This housing is cylinder, finger bearing and mount of a small two-finger air gripper; 1,000 are needed a year. From the centre of its base (x across, y through, z up), a 16 mm piston works at 0.7 MPa between a 17 mm end cap, whose 18.9 mm flange rests on a 19 x 1 circlip at z = 1.5, and a 14 mm rod bush from z = 42 to 67, kept by an M3 screw at z = 50. Fingers 8.9 mm thick swing on 5 mm pins at x = ±15, z = 79.5, each loaded with up to 680 N and locked by an M3 screw 3.2 mm below its axis. Outside it takes M5 or M6 screws at x = ±13.25, z = 57, M4 screws in the base at (13, 6.5) and (-13, -6.5), a 3 mm dowel at (13, -6.5), two M5 air fittings and 4 mm round switches. Room: 42 x 26 mm.

One block has to seal air and keep the pins in line with the bore, so I mill it from 6061-T6 flat bar, hone the bore and hard anodise it. The bores step inward, 19, 17, 16 and 14 mm, so each O-ring that seals against them passes through a wider space before a 30 degree lead-in squeezes it. They are cut 0.025 mm over size for the coating.

A 9 mm slot across the head leaves two cheeks of 5.5 mm. Each carries half a pin's load, 340 N on about 5 x 5.2 mm, less 3 x 3.7 mm where the locking screw crosses, or 23 MPa. The slot stops just below the bush's top, so the cheeks also form the shoulder that the bush bears on.

The M6 threads have a 5.1 mm core that lets an M5 screw through from the front, where a 9.5 mm counterbore takes its head. The ports lie 6 mm off the middle of one narrow side, clear of the switch groove. Each ends in a 0.5 mm orifice.

The model, in CadQuery:

```python
"""Body."""

import math
import cadquery as cq

BODY_W, BODY_T, BODY_H = 38, 23, 92.5
HEAD_T, STEP_Z, STEP_R = 20, 72, 0.5
CORNER = 3  # chamfer at both ends of the head
EDGE = 0.5  # chamfer round the wide faces
LEAD = 0.3  # lead-in at mouths and ends
SLOT_W, SLOT_Z = 9, 66.5
POCKET_W, POCKET_H, POCKET_Z, POCKET_R, POCKET_DEPTH = 20, 10, 81, 1.5, 0.8  # marking pocket
PIVOT_X, PIVOT_Z, PIVOT_D = 15, 79.5, 5  # reamed H7
MOUNT_X = 13.25
MOUNT_Z = 57
MOUNT_M = 6
MOUNT_CBORE_D, MOUNT_CBORE_DEPTH = 9.5, 5  # for an ISO 4762 M5 head
LOCK_M, LOCK_DROP, LOCK_TAP, LOCK_DRILL = 3, 3.2, 6.7, 7.5  # set screw that passes under each pivot pin as a cotter
LOCK_Y = -(HEAD_T + SLOT_W) / 4  # middle of the front cheek
SENSOR_MOUTH, SENSOR_TOP = 3.6, 50.5
SENSOR_D, SENSOR_DEPTH = 4.3, 2.8  # C-slot for 4 mm round cylinder switches
SENSOR_X = BODY_W / 2 - SENSOR_DEPTH
BASE_X, BASE_Y, BASE_M, BASE_TAP, BASE_DRILL = 13, 6.5, 4, 8, 10.5  # two M4 on a diagonal of the base
DOWEL_D, DOWEL_DEPTH, DOWEL_CORE, DOWEL_DRILL = 3, 4, 2.8, 5.5  # H7 hole for an ISO 8734 locating pin
PORT_Y, PORT_M, PORT_TAP, PORT_DRILL = 6, 5, 6, 8  # M5 x 0.8 air ports on the left side
PORT_Z = (9, 41.2)  # the lower port opens the fingers, the upper one closes them; no seal slides over either
PASSAGE_D, PASSAGE_DEPTH = 1.5, 11  # from each port to just short of the cylinder
ORIFICE_D, ORIFICE_DEPTH = 0.5, 14.5  # through the last of the wall: it meters the air out, and so sets the speed
PITCH = {3: 0.5, 4: 0.7, 5: 0.8, 6: 1}  # ISO metric coarse
DRILL_POINT = 140
BORE_D = 16
BORE_TOP = 42
COAT = 0.025  # the hard anodising closes a bore by this, so mouth, bore and seats are cut that much over size
MOUTH_D, MOUTH_DEPTH = 19, 4.2  # takes the cap's flange, and centres the gripper on a spigot
CAP_SEAT_D, CAP_SEAT_TOP = 17, 9.8  # wider than the piston's seal, which so passes the lower orifice untouched
SEAL_LEAD, SEAL_LEAD_ANGLE = 0.4, 30  # eases each O-ring into its bore
CLIP_Z = 1.5
CLIP_GROOVE_D = 20
CLIP_GROOVE_W = 1.1
BUSH_D = 14
BUSH_L = 25
KEEP_Z = 8
KEEP_TAP = 6.5
KEEP_DRILL = 8


def drill_point(d):
    return d / 2 / math.tan(math.radians(DRILL_POINT / 2))


BUSH_TOP = BORE_TOP + BUSH_L
BASE_HOLES = ((BASE_X, BASE_Y), (-BASE_X, -BASE_Y))
DOWEL_AT = (BASE_X, -BASE_Y)


def lead_length(rise):
    return rise / math.tan(math.radians(SEAL_LEAD_ANGLE))


def blind_hole(d, depth, core, drilled, flat=False):
    """A tapped or reamed hole with its countersink and the drilled core beyond it, pointing down from z = 0."""
    return (
        cq.Workplane("XZ")
        .polyline([
            (0, 0), (d / 2 + LEAD, 0), (d / 2, -LEAD), (d / 2, -depth), (core / 2, -depth), (core / 2, -drilled),
            (0, -drilled - (0 if flat else drill_point(core))),
        ])
        .close()
        .revolve(360, (0, 0, 0), (0, 1, 0))
    )


def place(hole, origin, normal):
    """The hole with its mouth at origin, in a face that looks along normal."""
    return cq.Workplane(obj=hole.val().moved(cq.Location(cq.Plane(origin, normal=normal))))


def wide_face(y, z):
    """Workplane at height z that looks outwards from the front or back face at y."""
    return cq.Workplane(cq.Plane((0, y, z), (1, 0, 0), (0, math.copysign(1, y), 0)))


lock_hole = blind_hole(LOCK_M, LOCK_TAP, LOCK_M - PITCH[LOCK_M], LOCK_DRILL, flat=True)
keep_hole = blind_hole(LOCK_M, KEEP_TAP, LOCK_M - PITCH[LOCK_M], KEEP_DRILL)
base_hole = blind_hole(BASE_M, BASE_TAP, BASE_M - PITCH[BASE_M], BASE_DRILL)
dowel_hole = blind_hole(DOWEL_D, DOWEL_DEPTH, DOWEL_CORE, DOWEL_DRILL)
port = blind_hole(PORT_M, PORT_TAP, PORT_M - PITCH[PORT_M], PORT_DRILL)

# Block with the stepped head
body = (
    cq.Workplane("XY")
    .box(BODY_W, BODY_T, STEP_Z, centered=(True, True, False))
    .union(cq.Workplane("XY").box(BODY_W, HEAD_T, BODY_H, centered=(True, True, False)))
)
body = (
    body.edges("|X")
    .edges(cq.selectors.BoxSelector((-1, -HEAD_T / 2 - 0.1, STEP_Z - 0.1), (1, HEAD_T / 2 + 0.1, STEP_Z + 0.1)))
    .fillet(STEP_R)
)
body = body.edges("|Y and >Z").chamfer(CORNER)


def on_step_fillet(c):
    return abs(c.x) < 0.01 and STEP_Z - 0.01 < c.z < STEP_Z + STEP_R + 0.01 and abs(c.y) < BODY_T / 2 - 0.01


body = (
    body.edges()
    .filter(lambda e: abs(e.Center().y) > HEAD_T / 2 - 0.01 and not on_step_fillet(e.Center()))
    .chamfer(EDGE)
)

# Finger slot
body = body.cut(
    cq.Workplane("YZ")
    .polyline([
        (-SLOT_W / 2, SLOT_Z), (SLOT_W / 2, SLOT_Z), (SLOT_W / 2, BODY_H - LEAD), (SLOT_W / 2 + LEAD, BODY_H),
        (-SLOT_W / 2 - LEAD, BODY_H), (-SLOT_W / 2, BODY_H - LEAD),
    ])
    .close()
    .extrude(BODY_W / 2, both=True)
)

# Marking pocket
body = body.cut(
    cq.Workplane("XZ", origin=(0, -HEAD_T / 2, POCKET_Z))
    .rect(POCKET_W, POCKET_H)
    .extrude(-POCKET_DEPTH)
    .edges("|Y")
    .fillet(POCKET_R)
)
body = body.edges(
    cq.selectors.BoxSelector(
        (-POCKET_W / 2 - 0.1, -HEAD_T / 2 - 0.1, POCKET_Z - POCKET_H / 2 - 0.1),
        (POCKET_W / 2 + 0.1, -HEAD_T / 2 + 0.1, POCKET_Z + POCKET_H / 2 + 0.1),
        boundingbox=True,
    )
).chamfer(LEAD)

# Cylinder: mouth with the circlip groove, cap seat, bore and bush seat, each narrower than the last
mouth, seat, bore, bush = (MOUTH_D + COAT) / 2, (CAP_SEAT_D + COAT) / 2, (BORE_D + COAT) / 2, (BUSH_D + COAT) / 2
body = body.cut(
    cq.Workplane("XZ")
    .polyline([
        (0, 0), (mouth + LEAD, 0), (mouth, LEAD), (mouth, CLIP_Z), (CLIP_GROOVE_D / 2, CLIP_Z), (CLIP_GROOVE_D / 2, CLIP_Z + CLIP_GROOVE_W),
        (mouth, CLIP_Z + CLIP_GROOVE_W), (mouth, MOUTH_DEPTH), (seat + SEAL_LEAD, MOUTH_DEPTH), (seat, MOUTH_DEPTH + lead_length(SEAL_LEAD)),
        (seat, CAP_SEAT_TOP), (bore, CAP_SEAT_TOP + lead_length(seat - bore)), (bore, BORE_TOP),
        (bush + SEAL_LEAD, BORE_TOP), (bush, BORE_TOP + lead_length(SEAL_LEAD)), (bush, BUSH_TOP), (0, BUSH_TOP),
    ])
    .close()
    .revolve(360, (0, 0, 0), (0, 1, 0))
)

# Pivot holes, in line through both cheeks
for way in (1, -1):
    body = (
        body.copyWorkplane(wide_face(way * HEAD_T / 2, PIVOT_Z))
        .pushPoints([(PIVOT_X, 0), (-PIVOT_X, 0)])
        .cskHole(PIVOT_D, PIVOT_D + 2 * LEAD, 90, HEAD_T / 2)
    )

# Mounting holes
mounts = [(MOUNT_X, 0), (-MOUNT_X, 0)]
body = (
    body.copyWorkplane(wide_face(-BODY_T / 2, MOUNT_Z))
    .pushPoints(mounts)
    .cskHole(MOUNT_CBORE_D, MOUNT_CBORE_D + 2 * LEAD, 90, MOUNT_CBORE_DEPTH)
)
for y in (MOUNT_CBORE_DEPTH - BODY_T / 2, BODY_T / 2):
    body = (
        body.copyWorkplane(wide_face(y, MOUNT_Z))
        .pushPoints(mounts)
        .cskHole(MOUNT_M, MOUNT_M + 2 * LEAD, 90, BODY_T / 2)
    )

# Sensor grooves
mouth_cut = (
    cq.Workplane("YZ", origin=(SENSOR_X, 0, 0))
    .slot2D(2 * SENSOR_TOP, SENSOR_MOUTH, 90)
    .extrude(SENSOR_DEPTH)
)
round_cut = (
    cq.Workplane("XZ", origin=(SENSOR_X, 0, 0))
    .polyline([
        (0, 0), (SENSOR_D / 2, 0), (SENSOR_D / 2, SENSOR_TOP - SENSOR_MOUTH / 2),
        (0, SENSOR_TOP - SENSOR_MOUTH / 2 + drill_point(SENSOR_D)),
    ])
    .close()
    .revolve(360, (0, 0, 0), (0, 1, 0))
)
for groove in (mouth_cut, round_cut):
    body = body.cut(groove).cut(groove.mirror("YZ"))

# Set screw holes
for way in (1, -1):
    body = body.cut(place(lock_hole, (way * BODY_W / 2, LOCK_Y, PIVOT_Z - LOCK_DROP), (way, 0, 0)))
body = body.cut(place(keep_hole, (0, BODY_T / 2, BORE_TOP + KEEP_Z), (0, 1, 0)))

# Air ports
for z in PORT_Z:
    body = body.cut(place(port, (-BODY_W / 2, PORT_Y, z), (-1, 0, 0)))
ports = [(z, 0) for z in PORT_Z]
body = (
    body.copyWorkplane(cq.Workplane(cq.Plane((-BODY_W / 2, PORT_Y, 0), (0, 0, 1), (-1, 0, 0))))
    .pushPoints(ports)
    .hole(PASSAGE_D, PASSAGE_DEPTH)
    .pushPoints(ports)
    .hole(ORIFICE_D, ORIFICE_DEPTH)
)

# Base holes
for x, y in BASE_HOLES:
    body = body.cut(place(base_hole, (x, y, 0), (0, 0, -1)))
body = body.cut(place(dowel_hole, (*DOWEL_AT, 0), (0, 0, -1)))

result = body
```
